Keep water out, and grease in, where the output shaft leaves a servo actuator rated IP67.

- Shaft: ground land 7 mm across, up to 2.5 mm above the bearing's upper face, then a 1 mm long cone down to 5.9 mm. Turns at up to 145 rpm, both ways.
- Seat in the cover: 11 mm bore, 3.5 mm high, closed above by a rim with a 6.3 mm hole and below by the bearing. The seal is pushed in from below, before the bearing.
- The cover, with the seal in it, is lowered over a sharp 25-tooth serration 5.96 mm across, and comes off again for regreasing.
- 1,200 a year.

This is a plain ring of NBR, which stands grease, pressed in a two-plate mould.

The outside is 11.3 mm in an 11 mm seat and seals by its own squeeze. A chamfer at the top leads it in. At 3.3 mm high it has 0.2 mm of room between rim and bearing.

The lip points up, toward the water, with an open groove behind it, so outside pressure presses it on the shaft. Its free bore is 6.5 mm, but rubber keeps its volume, so the squeeze in the seat closes the bore by about 0.3 mm too, to 6.2 mm. There it grips the land by about 0.8 mm on the diameter, yet passes the serration with about 0.12 mm a side. That is little beside sharp teeth, so a wrap of 0.05 mm film covers them whenever the cover goes on or comes off. The cone then spreads it as the cover comes down. The lip's edge lies 1.7 mm above the ring's base, which puts it on the land and short of the cone. Rubbing speed is only about 0.05 m/s.

CAD program (build123d, mm):

```python
"""Shaft seal. Drawn at its free size, with its base at z = 0, which lies 0.2 mm above the bearing when the seal is pushed home. Its lip points up, toward the water; the cover's rim and the bearing shut it in."""

from typing import NamedTuple
from build123d import *

class Bearing(NamedTuple):
    code: str
    bore: float
    outside: float
    width: float
    relief: float = 0  # the seat's shoulder bears on the outer ring only
    press: float = 0.008  # the middle of M7 in the case
    closed_end: float = 0
    slip: float = 0.004  # g5 on the shaft, so that the cover lifts off

    @property
    def seat(self):
        return self.outside - self.press

    @property
    def journal(self):
        return self.bore - self.slip


UPPER_BEARING = Bearing("687", 7, 14, 3.5)  # static rating 510 N, against a worst load of 400 N
LEAD_IN = 0.3
SEAL_D = 11
SEAL_H = 3.3
SEAL_PRESS, LIP_GRIP, LIP_Z, SEAL_BACK = 0.3, 0.5, 1.7, 1.3  # the first two on the diameter


def turned(profile):
    """A half section from (diameter, z) corners, to revolve about z."""
    with BuildSketch(Plane.XZ) as s:
        with BuildLine():
            Polyline(*[(d / 2, z) for d, z in profile], close=True)
        make_face()
    return s.sketch


shaft, outside = UPPER_BEARING.bore, SEAL_D + SEAL_PRESS
with BuildPart() as p:
    revolve(turned([(shaft + 0.8, 0), (outside, 0), (outside, SEAL_H - LEAD_IN), (outside - 2 * LEAD_IN, SEAL_H), (shaft + 2.4, SEAL_H), (shaft + 2.4, SEAL_BACK),
                    (shaft + 1.6, SEAL_BACK), (shaft + 0.7, LIP_Z + 0.5), (shaft + 0.1, LIP_Z + 0.5), (shaft - LIP_GRIP, LIP_Z)]), Axis.Z)

result = p.part
```
